This is one cheek of a joint drive in a leg exoskeleton, on the bevel wheel's side; 240 are needed a year, for indoor use. Measure x outward from the drive's mid-plane, y to the rear, and z along the box from the joint axis. It holds a 55 mm bearing ring (x 19 to 28) under a 70 x 2.5 cap (three M3 on a 62.5 mm circle), a gear carrier (face at x 22; M5 at y ±24, z 52 and ±21.5, 64; dowel at -31.5, 58) and a motor housing (x 27; M4 at ±8, 130). Outside, at x 31, lies a rail 64 wide and 4 thick, which slides on some drives (M6 at z 120 and 170; 6 mm pin at -24, 108). A bracket (M5 at 38, 134; 38, 176; -38, 155) and a strap anchor (M6 at 38, 106) clear the rail. Its covers lie at 48.5 mm radius, the rear one on M3 screws at x 26.5, z 40 and 152; its end cap lies at z 182. Tapping screws of 2.9 mm hold the end cap (-41, 174) and a gear shroud (x 27; -42, 42 and 42, 52). Inside, the plate must clear a 48 mm brake on the box's centre line, z 160 to 174, and a circuit board 50 wide at y 32, from z 55 on. The bearing brings 5.3 kN radially and 0.9 kN outward.

The outward thrust would bow a thin cheek and open the gear mesh, so stiffness goes where that force runs. I mill the plate from 7075. Its skin is 4 mm, but a beam 9 mm thick runs from the carrier to the bearing. Under the cap's recess 6.5 mm of it is left, and 8.5 mm at the seat's rim. Elsewhere pockets 2.3 mm deep leave 1.7 mm between ribs.

The bearing seat is bored to 55.02, so that the ring slides in and is shimmed under the cap, which lies flush in a 2.5 mm recess. Bosses inside give the rail's M6 threads 9 and 6.5 mm of depth.

Outside, two guides leave the rail 0.1 mm at each edge. They and the round bosses stand 4.2 mm high, so a bracket screwed down on them leaves a 4 mm rail 0.2 mm to slide. Anodising protects these sliding faces. The work is done from both sides, with the cover threads drilled in a jig.

CAD program (CadQuery, mm):

```python
"""Wheel plate, drawn at negative x."""

import math
import cadquery as cq

PITCH = {3: 0.5}
CLEAR = {3: 3.4, 4: 4.5, 5: 5.5}
LEAD_IN = 0.5
BOX_HALF, BOX_INNER, BOSS_X, BOX_R, BOX_LENGTH = 31, 27, 22, 48.5, 184
PLATE_END, BEAM_HALF, BEAM_END, PLATE_POCKET, SEAT_X, SEAT_RIM = BOX_LENGTH - 2, 36, 71, 2.3, 20, 29.8
RAIL_W = 64
RAIL_T = 4
RAIL_STUDS = (120, 170)
RAIL_FACE = BOX_HALF + RAIL_T
GUIDE_W, GUIDE_TOP = 3.5, RAIL_FACE + 0.2
INDEX_SPOT = (-24, 108)
INDEX_D = 6.1
OUTPUT_SEAT = 55.02
DOWEL_HOLE = 5.01
CAP_D = 70
CAP_T = 2.5
CAP_CIRCLE = 62.5
CARRIER_Z = 48
MOTOR_Z = 126
BRAKE_D = 48
DRIVER_Y = 32
REAR_SCREWS = [(40, -26.5), (152, -26.5)]  # z, x
CARRIER_SPOTS = [(s * y, z) for s in (1, -1) for y, z in ((24, 52), (21.5, 64))]
MOTOR_SPOTS, DOWEL_SPOTS, END_CAP_SPOTS, SHROUD_SPOTS = [(-8, 130), (8, 130)], [(-31.5, 58)], [(-41, 174)], [(-42, 42), (42, 52)]
BRACKET_SPOTS, SEAT_SPOTS, OUTER_BOSS = [(38, 134), (38, 176), (-38, 155)], [(38, 106)], 11.8


def window(x, depth, y0, y1, z0, z1, radius=0):
    """A rectangular block from the plane at x, with its corners rounded."""
    block = (
        cq.Workplane("YZ", origin=(x, (y0 + y1) / 2, (z0 + z1) / 2))
        .rect(abs(y1 - y0), abs(z1 - z0))
        .extrude(depth)
    )
    return block.edges("|X").fillet(radius) if radius else block


def outer_face(body, x=BOX_HALF):
    """A workplane on the outside of the plate; its x runs along -y."""
    return body.copyWorkplane(cq.Workplane(cq.Plane((-x, 0, 0), (0, -1, 0), (-1, 0, 0))))


def drill(body, spots, d, depth, x=BOX_HALF):
    return outer_face(body, x).pushPoints([(-y, z) for y, z in spots]).hole(d, depth)


def flush_holes(body, spots, size, depth):
    """For ISO 10642 heads."""
    return outer_face(body).pushPoints([(-y, z) for y, z in spots]).cskHole(CLEAR[size], 2.24 * size, 90, depth)


inside = cq.Workplane("YZ", origin=(-BOX_INNER, 0, 0))
plate = (
    inside.moveTo(-BOX_R, 0)
    .threePointArc((0, -BOX_R), (BOX_R, 0))
    .lineTo(BOX_R, PLATE_END)
    .lineTo(-BOX_R, PLATE_END)
    .close()
    .extrude(BOX_INNER - BOX_HALF)
)

# pockets between ribs
for y0, y1, z0, z1 in (
    (5, 45, BEAM_END + 2, 101),
    (-45, -5, BEAM_END + 2, 101),
    (10, 31, 138, 178),
    (-31, -10, 138, 178),
    (-45, -16, 117, 146),
    (16, 31, 114, 150),
):
    plate = plate.cut(window(-BOX_INNER, -PLATE_POCKET, y0, y1, z0, z1, 6.5))

slot_r, slot_w = BEAM_HALF + 5, 8.5
slot_in, slot_out = slot_r - slot_w / 2, slot_r + slot_w / 2
plate = plate.cut(
    inside.moveTo(-slot_out, 0)
    .threePointArc((0, -slot_out), (slot_out, 0))
    .threePointArc((slot_r, slot_w / 2), (slot_in, 0))
    .threePointArc((0, -slot_in), (-slot_in, 0))
    .threePointArc((-slot_r, slot_w / 2), (-slot_out, 0))
    .close()
    .extrude(-PLATE_POCKET)
)

# a beam 9 thick from the carrier round the bearing takes the wheel's thrust; bosses for the studs and the cover
low, high = REAR_SCREWS[0][0], REAR_SCREWS[1][0]
beam_corners = [(BEAM_HALF, low - 4.5), (BEAM_HALF, low + 4.5), (DRIVER_Y - 0.5, CARRIER_Z + 5)]
beam = (
    inside.moveTo(-BEAM_HALF, 0)
    .threePointArc((0, -BEAM_HALF), (BEAM_HALF, 0))
    .lineTo(BEAM_HALF, low - 4.5)
    .lineTo(BOX_R, low - 4.5)
    .lineTo(BOX_R, low + 4.5)
    .lineTo(BEAM_HALF, low + 4.5)
    .lineTo(BEAM_HALF, CARRIER_Z)
    .lineTo(DRIVER_Y - 0.5, CARRIER_Z + 5)
    .lineTo(DRIVER_Y - 0.5, BEAM_END)
    .lineTo(-BEAM_HALF, BEAM_END)
    .close()
    .extrude(BOX_INNER - BOSS_X)
    .edges("|X")
    .filter(lambda e: any(math.hypot(e.Center().y - y, e.Center().z - z) < 0.01 for y, z in beam_corners))
    .fillet(3.2)
)
plate = (
    plate.union(beam)
    .union(window(-BOX_INNER, BOX_INNER - BOSS_X, -7, 7, RAIL_STUDS[0] - 7, MOTOR_Z - 0.5, 3))
    .union(window(-BOX_INNER, BOX_INNER - BOSS_X, 40, BOX_R, high - 4.5, high + 4.5))
    .union(inside.circle(SEAT_RIM).extrude(BOX_INNER - SEAT_X))
    .union(inside.pushPoints([(0, RAIL_STUDS[1])]).circle(7).extrude(BOX_INNER - BRAKE_D / 2 - 0.5))
)

# guides of the thigh rail, with bosses for the cuff's bracket and the seat strap
outside = cq.Workplane("YZ", origin=(-BOX_HALF, 0, 0))
near, far = RAIL_W / 2 + 0.1, RAIL_W / 2 + GUIDE_W
boss_y = SEAT_SPOTS[0][0]
tip = boss_y + OUTER_BOSS / 2
half_chord = math.sqrt((OUTER_BOSS / 2) ** 2 - (boss_y - far) ** 2)
bottom, middle, top = SEAT_SPOTS[0][1], BRACKET_SPOTS[0][1], BRACKET_SPOTS[1][1]
single = BRACKET_SPOTS[2][1]
right_guide = (
    outside.moveTo(near, bottom)
    .lineTo(near, top)
    .threePointArc((tip, top), (far, top - half_chord))
    .lineTo(far, middle + half_chord)
    .threePointArc((tip, middle), (far, middle - half_chord))
    .lineTo(far, bottom + half_chord)
    .threePointArc((tip, bottom), (near, bottom))
    .close()
    .extrude(BOX_HALF - GUIDE_TOP)
)
left_guide = (
    outside.moveTo(-near, bottom)
    .lineTo(-near, top)
    .lineTo(-far, top)
    .lineTo(-far, single + half_chord)
    .threePointArc((-tip, single), (-far, single - half_chord))
    .lineTo(-far, bottom)
    .close()
    .extrude(BOX_HALF - GUIDE_TOP)
)
for guide in (right_guide, left_guide):
    plate = plate.union(
        guide.edges("|X")
        .filter(lambda e: abs(abs(e.Center().y) - far) < 0.01 and bottom + 1 < e.Center().z < top - 1)
        .fillet(1.6)
    )

# for lightness, under the carrier
plate = plate.cut(window(-BOSS_X, BOSS_X - BOX_INNER, -16, 16, CARRIER_Z + 4, 90, 6.5))

# bearing seat and its cap
plate = drill(plate, [(0, 0)], CAP_D + 0.2, CAP_T)
plate = (
    plate.copyWorkplane(cq.Workplane("YZ", origin=(-SEAT_X, 0, 0)))
    .pushPoints([(0, 0)])
    .hole(OUTPUT_SEAT, 11)
    .faces(">X")
    .edges(cq.selectors.RadiusNthSelector(0))
    .chamfer(LEAD_IN)
)
plate = outer_face(plate).polarArray(CAP_CIRCLE / 2, -90, 360, 3).hole(3, 9)

plate = flush_holes(plate, CARRIER_SPOTS, 5, 9)
plate = flush_holes(plate, MOTOR_SPOTS, 4, 4)
plate = drill(plate, DOWEL_SPOTS, DOWEL_HOLE, 9)
plate = drill(plate, END_CAP_SPOTS + SHROUD_SPOTS, CLEAR[3], 9)
plate = drill(plate, [INDEX_SPOT], INDEX_D, 4)
plate = drill(plate, BRACKET_SPOTS, 5, GUIDE_TOP - BOX_INNER, GUIDE_TOP)
plate = drill(plate, SEAT_SPOTS, 6, GUIDE_TOP - BOX_INNER, GUIDE_TOP)
plate = drill(plate, [(0, z) for z in RAIL_STUDS], 6, 9)

# blind threads, with their core holes three pitches deeper
for d, depth in ((3, 5.5), (3 - PITCH[3], 5.5 + 3 * PITCH[3])):
    plate = (
        plate.copyWorkplane(cq.Workplane("ZX", origin=(0, BOX_R, 0)))
        .pushPoints(REAR_SCREWS)
        .hole(d, depth)
    )

result = plate
```
